Cools the mains-side power devices of a rectifier: 87 W, face below 100 °C, in air of 50 °C blown along x. 10,000 a year.

Datum: module's rear (x), the cooling plane (y, away from the devices), board top (z); mm.
- Seven TO-247 devices and a bridge lie against the plane, over a pad from x 164.5 to 321.5, z 0.6 to 30.
- Spring clips, 30 N: each crosses over at z 31.1, comes down at y 4.2 and hooks forward to y 2.3 at z 26.5.
- Board holes for M3 × 6 screws from below, board 1.6 thick: y 6.5; x 159.5, 245.5, 317.5. The first screw also earths the sink, over a toothed washer 0.4 thick.
- A sensor's M3 ring lug, 7 across, sits on the plane behind the pad.
- Room: x 153 to 323.5, z up to 32.8. The case wall is at y 24; above z 24 a cover screw reaches 4 in from it.

Air runs along x and the section never changes, so a sawn length of 6063 extrusion fits: 166 mm long and 32 high, with only drilling and tapping to add.

A 4.5 mm spine spreads the heat into eight fins, 1.2 mm thick at 4 mm pitch. Six reach y 22.5, 1.5 short of the wall. The upper two stop at 19.5, clear of the cover's screw. The fins' faces total 0.044 m², so 87 W with a 50 K difference needs 87 / (0.044 × 50) = 40 W/m²K, and more where the air has warmed on its way along the fins. That must be proved in the air stream.

The clips need no drilling: a slot down the back of the spine ends in an undercut at z 25, extruded with the rest, and a 2 mm rib backs it.

Two ribs stand on the board and hold the lowest fin 2.8 mm above it. The one at y 6.5 is 6 mm wide and takes the three screws, with 4 mm of thread including the lowest fin. The sensor's hole, at z 13.4, breaks out midway between two fins.

CAD program (FreeCAD, mm):

```python
"""Primary heat sink."""

import FreeCAD as App
import Part
from FreeCAD import Vector

WIDTH = 101.6
T = 1
WALL = WIDTH / 2 - T                        # inside face of a side wall
SINK_Y, SINK_H, SPINE, FIN_Z = 25.8, 32, 4.5, 3.4  # the devices' face, and heights above the board
start, end, width, fin, pitch = 155.5, 321.5, 22.5, 1.2, 4  # ends along x, width, fin thickness and pitch
SINK_FOOT, SINK_FOOT_W, SINK_TOE = 6.5, 6, 20.5  # two ribs stand on the board, clear of the devices' solder pads
FOOT_SCREWS = (159.5, 245.5, 317.5)  # from under the board; the first is the earth
SENSOR = (159.8, 13.4)
GROOVE = 2.2
GROOVE_Z = 25
GROOVE_LIP = 0.6


def along_sink(x):
    """A place along the case, measured from the middle of the sink."""
    return x - (start + end) / 2


def rounded_face(corners, radius):
    """A face whose square corners are all rounded."""
    arcs = []
    for i, corner in enumerate(corners):
        before = (corners[i - 1] - corner).normalize() * radius
        after = (corners[(i + 1) % len(corners)] - corner).normalize() * radius
        centre = corner + before + after
        middle = centre + (corner - centre).normalize() * radius
        arcs.append((corner + before, middle, corner + after))
    edges = []
    for i, arc in enumerate(arcs):
        following = arcs[(i + 1) % len(arcs)]
        edges.append(Part.Arc(*arc).toShape())
        edges.append(Part.LineSegment(arc[2], following[0]).toShape())
    return Part.Face(Part.Wire(edges))


half = fin / 2
bottom = FIN_Z - half
rib = SPINE + 2                             # outer face of the groove's far wall
tip = WALL - SINK_Y - 4.5                   # the upper fins leave room for the cover's screw

# underside, with the two ribs
points = [
    (0, bottom),
    (SINK_FOOT - SINK_FOOT_W / 2, bottom),
    (SINK_FOOT - SINK_FOOT_W / 2, 0),
    (SINK_FOOT + SINK_FOOT_W / 2, 0),
    (SINK_FOOT + SINK_FOOT_W / 2, bottom),
    (SINK_TOE - half, bottom),
    (SINK_TOE - half, 0),
    (SINK_TOE + half, 0),
    (SINK_TOE + half, bottom),
]
# full-width fins
for z in [FIN_Z + i * pitch for i in range(5)]:
    points += [
        (width, z - half),
        (width, z + half),
        (SPINE, z + half),
        (SPINE, z + pitch - half),
    ]
z = FIN_Z + 5 * pitch
points += [(width, z - half), (width, z + half), (rib, z + half)]
# upper fins
z += pitch
points += [
    (rib, z - half),
    (tip, z - half),
    (tip, z + half),
    (rib, z + half),
    (rib, SINK_H - fin),
    (tip, SINK_H - fin),
    (tip, SINK_H),
    (SPINE, SINK_H),
]
# groove, open at the top, and the back of the spine
points += [
    (SPINE, GROOVE_Z),
    (SPINE - GROOVE, GROOVE_Z),
    (SPINE - GROOVE, GROOVE_Z + 2.6),
    (SPINE - GROOVE + GROOVE_LIP, GROOVE_Z + 2.6),
    (SPINE - GROOVE + GROOVE_LIP, SINK_H - 1),
    (0, SINK_H - 1),
]

section = rounded_face([Vector(along_sink(start), y, z) for y, z in points], 0.28)
sink = section.extrude(Vector(end - start, 0, 0))

foot_holes = [
    Part.makeCylinder(1.5, FIN_Z + 2, Vector(along_sink(x), SINK_FOOT, 0))
    for x in FOOT_SCREWS
]
sensor_hole = Part.makeCylinder(
    1.5, SPINE + 2, Vector(along_sink(SENSOR[0]), 0, SENSOR[1]), Vector(0, 1, 0)
)

result = sink.cut(foot_holes).cut(sensor_hole)
Part.show(result)
```
